- Carries one end of a gramophone's governor shaft, which runs at 936 rpm.
- The shaft ends in a hardened pivot, 2.45 mm in diameter and 4 mm long, with a flat end that runs against a 2 mm steel ball.
- The bearing sits in a block 8 mm thick with a 7 mm bore, and an M3 set screw presses on it from the side at mid-thickness.
- Datum: the block's inner face. The pivot's end stops 0.5 mm short of it, because the shaft is put in sideways between two fixed blocks.
- The bearing must then be moved up to the shaft, to set 0.1 mm of end play in all.
- Thrust is about 5 N. Oil is added by hand.
- 800 a year.

Since the shaft goes in first, the bearing has to slide. I make it a plain brass plug, 6.95 mm in diameter for the 7 mm bore, which the set screw locks once the end play is right.

It is 14 mm long: 3.5 mm reaches out over the pivot, 8 mm lies in the block, and 2.5 mm stays outside at the back. A 2.5 mm blind hole, 4.5 mm deep to the drill's shoulder, takes ball and pivot. The cone left by the drill centres the ball, so no separate seat is cut. About 3 mm of the pivot runs in the brass, and the shaft's shoulder stays 1 mm clear of the mouth. Free-machining brass runs well on hardened steel, and the whole plug is turned and drilled in one chucking.

The model, in OpenSCAD:

```openscad
// Governor bearing. Slid in until the shaft has 0.1 of end play, and locked by a set screw; z = 0 is its mouth.

$fn = 96;

PLAY = 0.05;
BREAK = 0.3;
PIVOT_D = 2.5;
BEARING_D = 7;
BEARING_L = 14;
BEARING_DEPTH = 4.5;

eps = 0.01;

// A blind hole whose drill point centres a ball.
module ball_seat(d, depth) {
    rotate_extrude()
        polygon([
            [0, -eps],
            [d / 2, -eps],
            [d / 2, depth],
            [0, depth + d / 2 / tan(59)]
        ]);
}

// A cylinder with both rims chamfered.
module chamfered_cylinder(d, h, c) {
    rotate_extrude()
        polygon([
            [0, 0],
            [d / 2 - c, 0],
            [d / 2, c],
            [d / 2, h - c],
            [d / 2 - c, h],
            [0, h]
        ]);
}

difference() {
    chamfered_cylinder(BEARING_D - PLAY, BEARING_L, BREAK);
    ball_seat(PIVOT_D, BEARING_DEPTH);
}
```
